The battery of our disinfection robot lies on the bottom plate and has to be held down. The same piece must carry two electronic units above it.

Datum: the plate's top, under the battery's centre; x across, y forward.
- Battery: 150 (x) x 190 (y) x 76 mm, 4.2 kg, between foam pads squeezed to 2 mm below and above. Dowels already hold it in x.
- Plate: M6 threads at x ±28, y ±110.5.
- Motor driver, 0.45 kg, 31 mm high: M3 x 6 screws through its 3 mm flange, on a 134 x 56 mm pattern centred at y -44.
- Control board: four press-in standoffs, 4.2 mm, on a 96 x 26 mm pattern centred at y +26.
- A 6 mm lead leaves the battery's rear face at x 0, 45 mm up. An 18 mm grommet lies on the plate at x 0, y +114; the safety edge's 3 mm lead rises through it and plugs into the control board.

It must come off with both leads in place. Allow 5 g of shock. 300 a year.

One bridge over the battery serves as strap and shelf. It is laser-cut from 3 mm mild steel and bent four times, which needs no welding, then zinc-plated.

Inside, it is 191 mm long, which leaves the battery 0.5 mm at each end, and 80 mm high: 76 plus two squeezed pads. The roof is 150 mm wide, so the driver's 134 mm pattern fits. Its M3 holes are tapped straight into the sheet, where the 6 mm screws end flush; 8 mm ones would touch the battery. The board's standoffs press into 4.2 mm holes.

Each end wall has a slot 24 mm wide and 57 mm high, open at the foot. The tray can so drop over the battery's lead and the grommet. Before it comes off, the safety edge's lead is unplugged from the board; it stays in its grommet and passes between the toes. The slot splits each 100 mm foot into two toes of 38 mm, with one M6 screw each.

At 5 g the battery pushes with 4.2 x 9.81 x 5 = 206 N, 40 mm above the plate. The driver adds 0.45 x 9.81 x 5 = 22 N, 98 mm up, and the tray's own 1.2 kg adds 59 N, about 63 mm up. Even if one wall took it all as a cantilever, the toes would see (206 x 40 + 22 x 98 + 59 x 63) / (76 x 3² / 6) = 124 MPa, about half of the 235 MPa at which mild steel S235 yields.

The part in OpenSCAD (millimetres):

```openscad
/* Tray. Straps the battery down, and carries the motor driver and the control board. Its slots are open to the foot, so it drops over the battery's lead and the safety edge's grommet. */

$fn = 96;
eps = 0.01;

CLEAR_6 = 6.6;  // ISO 273, medium
BATTERY = [150, 190, 76];
BATTERY_Y = 70;
PAD_SQUEEZED = 2;
TRAY_T = 3;
TRAY_W = BATTERY[0];
TRAY_GAP = BATTERY[1] + 1;
TRAY_FOOT = 20;
TRAY_FOOT_W = 100;
TRAY_BOLT_X = 28;
STANDOFF_D = 4.2;
TRAY_SLOT = 24;
BATTERY_LEAD_H = 45;
TRAY_H = BATTERY[2] + 2 * PAD_SQUEEZED;
TRAY_BOLT_Y = TRAY_GAP / 2 + TRAY_T + TRAY_FOOT - 8;
DRIVER_Y = 26;
DRIVER_PITCH = [134, 56];
CONTROL_PITCH = [96, 26];
CONTROL_AT = [0, 96];

function corners(pitch, at = [0, 0]) =
    [for (i = [-1, 1], j = [-1, 1]) [at[0] + i * pitch[0] / 2, at[1] + j * pitch[1] / 2]];

TRAY_BOLTS = corners([2 * TRAY_BOLT_X, 2 * TRAY_BOLT_Y], [0, BATTERY_Y]);
DRIVER_SCREWS = corners(DRIVER_PITCH, [0, DRIVER_Y]);
CONTROL_SCREWS = corners(CONTROL_PITCH, CONTROL_AT);

function xy(p) = [p[0], p[1]];
function unit(v) = v / norm(v);

// The points of a right-angled corner p between a and b, rounded if p has a third number.
function corner(a, p, b) =
    len(p) < 3 ? [p] :
    let (u = unit(xy(a) - xy(p)), v = unit(xy(b) - xy(p)), r = p[2], steps = $fn / 4)
    [for (i = [0:steps]) let (q = 90 * i / steps)
        xy(p) + r * (u * (1 - sin(q)) + v * (1 - cos(q)))];

// A closed profile. A third number rounds that corner.
module outline(points) {
    n = len(points);
    polygon([for (i = [0:n - 1])
        each corner(points[(i + n - 1) % n], points[i], points[(i + 1) % n])]);
}

module discs(d, places) {
    for (p = places) translate(p) circle(d = d);
}

t = TRAY_T;
inner = TRAY_GAP / 2;
outer = inner + t;
toe = outer + TRAY_FOOT;
top = [[toe, t], [outer, t, t], [outer, TRAY_H + t, 2 * t]];
under = [[inner, TRAY_H, t], [inner, 0, 2 * t], [toe, 0]];

function flip(points) =
    [for (i = [len(points) - 1:-1:0]) let (p = points[i])
        len(p) == 3 ? [-p[0], p[1], p[2]] : [-p[0], p[1]]];

module tray() {
    difference() {
        rotate([90, 0, 90])
            linear_extrude(TRAY_W, center = true)
                outline(concat(top, flip(top), flip(under), under));

        translate([0, -BATTERY_Y, -eps])
            linear_extrude(TRAY_H + t + 2 * eps) {
                discs(CLEAR_6, TRAY_BOLTS);
                discs(3, DRIVER_SCREWS);
                discs(STANDOFF_D, CONTROL_SCREWS);
            }

        rotate([90, 0, 0])
            linear_extrude(2 * (toe + eps), center = true) {
                hull()
                    for (z = [-1, 1])
                        translate([0, z * BATTERY_LEAD_H]) circle(d = TRAY_SLOT);
                for (x = [-1, 1])
                    translate([x * (TRAY_FOOT_W + TRAY_W) / 2, 0])
                        square([TRAY_W, 4 * t], center = true);
            }
    }
}

tray();
```
